A sheet-metal guard stands on a single post, 35 mm square, on top of a hollow section 80 wide with a 5 mm wall. What's needed is the base between post and section.

The post stands on the section's centreline, which is the datum together with the post's own middle. The section's top is flat for 30 either side of the centreline and then rounds off. Along the section there is 45 free each way.

Someone may bump the guard with 200 N, 280 above the section, from any side. Guard and post must come off as one for chain service, with a hex key from above, and go back to the same place. The inside of the section can't be reached. Indoors, dusty; 20 a year.

Since no nut can be held inside the section, the foot is screwed down into threads in its 5 mm wall, which gives an M5 six turns. Four plain 5.5 mm holes take the screws.

Across the section they sit 26 from the middle. That keeps each thread on the flat part, which ends at 30, and leaves about 4 mm between screw head and post for the weld and the key. Along the section they sit 12 from the middle.

The worst bump is along the section: 200 x 280 = 56 N m. The foot tips about its edge, 34 from the far pair of screws, so each of those holds about 0.8 kN.

The plate is 72 x 44 and 6 thick, laser-cut from S235 with 4 mm corner radii. At 6 mm it bends little over the 8.5 mm from post to screw. It is painted with post and guard as one weldment.

The model, in CadQuery:

```python
"""Guard foot."""

import cadquery as cq

CLEAR = {3: 3.4, 4: 4.5, 5: 5.5, 6: 6.6, 8: 9, 10: 11, 12: 13.5}  # ISO 273 medium
GUARD_FOOT_W, GUARD_FOOT_L, GUARD_FOOT_T, GUARD_SCREW_X, GUARD_SCREW_Y = 72, 44, 6, 26, 12

foot = (
    cq.Workplane("XY")
    .box(GUARD_FOOT_W, GUARD_FOOT_L, GUARD_FOOT_T)
    .edges("|Z")
    .fillet(4)
    .faces(">Z")
    .workplane(origin=(0, 0, 0))
    .rarray(2 * GUARD_SCREW_X, 2 * GUARD_SCREW_Y, 2, 2)
    .hole(CLEAR[5])
)

result = foot
```
